The head of our small humanoid stands on two M2 hexagonal posts, 4 mm across flats, and this piece carries them. It lies level between the torso's front and rear walls, whose inner faces are 34 mm apart.

Datum: the middle between the walls, on the robot's centre line. The posts stand 6.5 mm and 0.5 mm in front of it. The walls are 2 mm thick, each with a level slot 10.15 long and 2.25 high on the centre line. There are 2 mm of free height underneath.

People will pick the robot up by its head. It weighs 0.72 kg with what it holds, so count on 7 N upwards. 200 a year, used indoors.

With 2 mm of room below, a flat plate held by tabs is the simplest seat. I cut it by laser from 2 mm cast acrylic.

It is 34 mm long between its shoulders and 20 wide, with a 10 mm tab at each end. The 5 mm shoulders on both sides of a tab keep the plate square to the walls. The tabs are flush with the walls outside and chamfered at the corners.

Two 2.2 mm holes let M2 screws come up into the posts from below. A pan head is 1.6 mm high and fits the free height.

Lifted by the head, the plate bends as a beam: 7 N about 13.5 mm from the front wall gives 7 × 13.5 × 20.5 / 34 = 57 N mm. Across a hole 17.8 mm of width is left, with a modulus of 11.9 mm³. That is 5 MPa.

CAD program (build123d, mm):

```python
"""Head plate."""

from build123d import *

T = 2  # cast acrylic sheet, within 0.16
TAB_LEAD_IN = 0.5
M2_CLEAR = 2.2
WIDE = 34
HEAD_PLATE = (0, 196.2, 0, 20, 10)
HEAD_SCREWS_Y = (-6.5, -0.5)


def outline(points):
    """A face through (x, y) or (x, y, corner radius) points."""
    if sum(a[0] * b[1] - b[0] * a[1] for a, b in zip(points, [*points[1:], points[0]])) < 0:
        points = points[::-1]
    face = Face(Wire.make_polygon([p[:2] for p in points]))
    for x, y, radius in (p for p in points if len(p) > 2 and p[2]):
        face = face.fillet_2d(radius, [face.vertices().sort_by_distance((x, y, 0))[0]])
    return face


def both_sides(half):
    return [*half, *((-p[0], *p[1:]) for p in half[::-1])]


def holes(diameter, *spots):
    with Locations(*spots):
        Circle(diameter / 2, mode=Mode.SUBTRACT)


def tabs(at, length, across, angle=0):
    """A tab with chamfered corners on each of two opposite edges that lie `across` apart."""
    x, y = length / 2, across / 2 + T
    with Locations(at):
        add(outline(both_sides([(x - TAB_LEAD_IN, -y), (x, TAB_LEAD_IN - y), (x, y - TAB_LEAD_IN), (x - TAB_LEAD_IN, y)])), rotation=angle)


def cross_plate(width, tab, screws=()):
    with BuildPart() as plate:
        with BuildSketch():
            Rectangle(width, WIDE)
            tabs((0, 0), tab, WIDE)
            for y in screws:
                holes(M2_CLEAR, (0, y))
        extrude(amount=T)
    return plate.part


result = cross_plate(*HEAD_PLATE[3:], HEAD_SCREWS_Y)
```
